Between the knuckle and the middle joint of each digit on a child's prosthetic hand lies a link that turns 0 to 90° toward the palm at both ends, on 5.6 mm pins 28 mm apart, and stops firmly when straight. From the knuckle axis, its rear end runs in a 5.6 mm slot between lugs of 7 mm radius, under a stop bar whose front face is 1 mm behind the axis and 7.5 to 10.5 mm above it, less a groove for the elastic in its underside, 3 mm wide and with its roof 9.2 mm from the axis; its front end runs in a 5.6 mm fork, 13 mm wide outside and of 7 mm radius, whose wings end 5 mm behind the front axis and reach 7 mm above it. The lugs' underside is flat from below the knuckle axis backward, and the fork's from below the front axis forward, each 7 mm under its axis. A 1 mm pull cord with up to 35 N passes on the palm side and must bend the knuckle first, a 1.5 mm elastic passes on the back, neighbouring fingers stand at 17 mm pitch, and 150 links are needed a year.

Two hinges and two cord ways in a link this small suit printing. I use solid PLA, printed on the palm side so that the layers run lengthwise, and drill both bearings round to 6 mm.

The tongues are 5 mm wide, with 0.3 mm of play a side. At the knuckle the pull cord rides on the full 7 mm rim, a lever of 7.5 mm. At the middle joint a groove brings it to 4.8 mm when straight, so the knuckle leads. Between them it runs in a tunnel from 10 to 25 mm, over rounded lips, with 1.4 mm of material below.

The elastic has a 2 mm tunnel, 5.1 mm above the axes, which leaves 1.1 mm to the bearings.

A square lug, 10 mm high, meets the palm's bar. Two ridges at 23 mm meet the fork's wings. Flats underneath stop both joints at full bend. The body is at most 12.6 mm wide, well inside the pitch.

The part in build123d (millimetres):

```python
"""First segment. Its origin lies on the knuckle's axis."""

from build123d import *

PIN_HOLE = 6
SWING_PLAY = 0.5
FINGER_WIDTH = 13
SEGMENT, JOINT_R, TONGUE, TONGUE_LEAD_IN = 28, 7, 5, 0.3
LUG_BACK, LUG_TOP = -1, 10  # stop lug of the first segment
WING = 5  # the fingertip's wings end so far behind its pin
SEGMENT_ROWS = [(JOINT_R, 12, 8.4), (15, 12.6, 7.4), (SEGMENT - WING, 12, 8.2)]  # y, width, top
TUNNEL, TUNNEL_LIP = (10, SEGMENT - 3), 1.2  # the pull cord runs covered between these, over round lips; the front one keeps it close to the middle joint
PASSAGE, ELASTIC_AT, TUNNEL_AT, GROOVE_R = 2, 5.1, 4.6, 4.3  # cord ways, and their distances from the pins


def across(y):
    """The plane across the hand at y; its own axes are x and z, and it faces the elbow."""
    return Plane.XZ.offset(-y)


def arch(half, top, radius, bottom):
    """A section with upright sides and two round shoulders."""
    with BuildSketch(mode=Mode.PRIVATE) as section:
        with Locations((0, bottom)):
            Rectangle(2 * half, top - bottom, align=(Align.CENTER, Align.MIN))
        fillet(section.vertices().group_by(Axis.Y)[-1], radius)
    return section.sketch


ridge, out, roof, floor = SEGMENT - WING, JOINT_R + 1, PASSAGE / 2 - TUNNEL_AT, -PASSAGE / 2 - TUNNEL_AT
with BuildPart() as segment:
    for y, width, top in SEGMENT_ROWS:  # the saddle-backed body; its ridges stop the fingertip's wings
        with BuildSketch(across(y)):
            add(arch(width / 2, top, 3, -JOINT_R))
    loft()
    with BuildSketch(Plane.YZ):  # room for the palm's lugs and the fork; the flats under it stop both joints at full bend
        with Locations((0, 0), (SEGMENT, 0)):
            Circle(JOINT_R + SWING_PLAY)
        with Locations((SEGMENT - JOINT_R, 0)):
            Rectangle(JOINT_R, out, align=(Align.MIN, Align.MAX))
    extrude(amount=FINGER_WIDTH, both=True, mode=Mode.SUBTRACT)
    with BuildSketch(Plane.YZ):  # dip between the two ridges
        Polygon((12, out), (ridge, JOINT_R), (SEGMENT, JOINT_R), (SEGMENT, LUG_TOP), (12, LUG_TOP), align=None)
    extrude(amount=TONGUE / 2, both=True, mode=Mode.SUBTRACT)
    with BuildSketch(Plane.YZ):  # tongues and stop lug
        with Locations((SEGMENT / 2, 0)):
            SlotCenterToCenter(SEGMENT, 2 * JOINT_R)
        Polygon((LUG_BACK, 0), (10, 0), (10, JOINT_R), (4, LUG_TOP), (LUG_BACK, LUG_TOP), align=None)
    extrude(amount=TONGUE / 2, both=True)
    with BuildSketch(Plane.YZ):  # the elastic's groove behind the stop lug
        Polygon((LUG_BACK, out), (-out, out), (-out, 0), (LUG_BACK, 0), align=None)
        Ellipse(out, GROOVE_R, mode=Mode.SUBTRACT)
    extrude(amount=PASSAGE / 2, both=True, mode=Mode.SUBTRACT)
    with BuildSketch(Plane.YZ):  # the pull cord's ramp from the knuckle's rim, its tunnel, and its groove under the middle joint
        Polygon((1, -JOINT_R), (1, -out), (SEGMENT + out, -out), (SEGMENT + out, -GROOVE_R), (SEGMENT, -GROOVE_R), (SEGMENT, roof), (TUNNEL[0], roof), align=None)
        with Locations((SEGMENT, 0)):
            Circle(GROOVE_R, mode=Mode.SUBTRACT)
        with Locations((TUNNEL[0], floor)):
            RectangleRounded(TUNNEL[1] - TUNNEL[0], JOINT_R, TUNNEL_LIP, align=(Align.MIN, Align.MAX), mode=Mode.SUBTRACT)
    extrude(amount=PASSAGE / 2, both=True, mode=Mode.SUBTRACT)
    with BuildSketch(across(-JOINT_R)):  # the elastic's tunnel
        with Locations((0, ELASTIC_AT)):
            Circle(PASSAGE / 2)
    extrude(amount=-SEGMENT - 2 * JOINT_R, mode=Mode.SUBTRACT)
    with BuildSketch(Plane.YZ):  # bearings
        with Locations((0, 0), (SEGMENT, 0)):
            Circle(PIN_HOLE / 2)
    extrude(amount=TONGUE, both=True, mode=Mode.SUBTRACT)
    chamfer([e for e in segment.edges().filter_by(GeomType.CIRCLE) if abs(e.radius - PIN_HOLE / 2) < 0.01 and e.is_closed], TONGUE_LEAD_IN)

result = segment.part
```
